- A toy-sized drone looks out through a hole in its white nose. This trim piece gives the camera a neat black surround and hides the gap round the lens.
- Datum: centre of the flat seat in the nose, axis forward.
- Seat: round recess 13.3 mm across, 0.6 to 0.8 deep, with a 9.4 mm hole through its middle.
- Lens: 6.0 mm across, its front 1.2 mm behind the seat; it sees 88° and must not be cropped.
- No load beyond a finger's touch; dry rooms.
- 20,000 a year.

The piece must cover a 9.4 mm hole without entering an 88° view. A flat ring does both. It is moulded in black ABS, so it needs no paint.

The outside is 13.2 mm, which leaves 0.1 mm in the seat for gluing. At 1.0 mm thick, its front lies 2.2 mm ahead of the lens. There the view from the lens's centre has a radius of 2.2 × tan 44° = 2.1 mm. The opening is 6.2 mm across at the back and 6.6 at the front, so it clears this view by about 1.2 mm and still masks the gap round the lens; whether the picture's corners stay clear has to be tested. The widening also lets the ring leave the mould.

The gate is on the back, over the 9.4 mm hole, so its mark neither shows nor lifts the ring off its seat.

CAD program (FreeCAD, mm):

```python
"""Lens ring."""

import FreeCAD as App
import Part
from FreeCAD import Vector

LENS_RING_D = 13.2
LENS_RING_T = 1.0
LENS_D = 6.0


def turned(*profile):
    """A solid of revolution about z from (radius, z) corners."""
    points = [Vector(r, 0, z) for r, z in profile]
    face = Part.Face(Part.makePolygon(points + points[:1]))
    return face.revolve(Vector(0, 0, 0), Vector(0, 0, 1), 360)


ring = turned(
    (LENS_D / 2 + 0.1, 0),
    (LENS_RING_D / 2, 0),
    (LENS_RING_D / 2, LENS_RING_T),
    (LENS_D / 2 + 0.3, LENS_RING_T),
)

result = ring
Part.show(result)
```
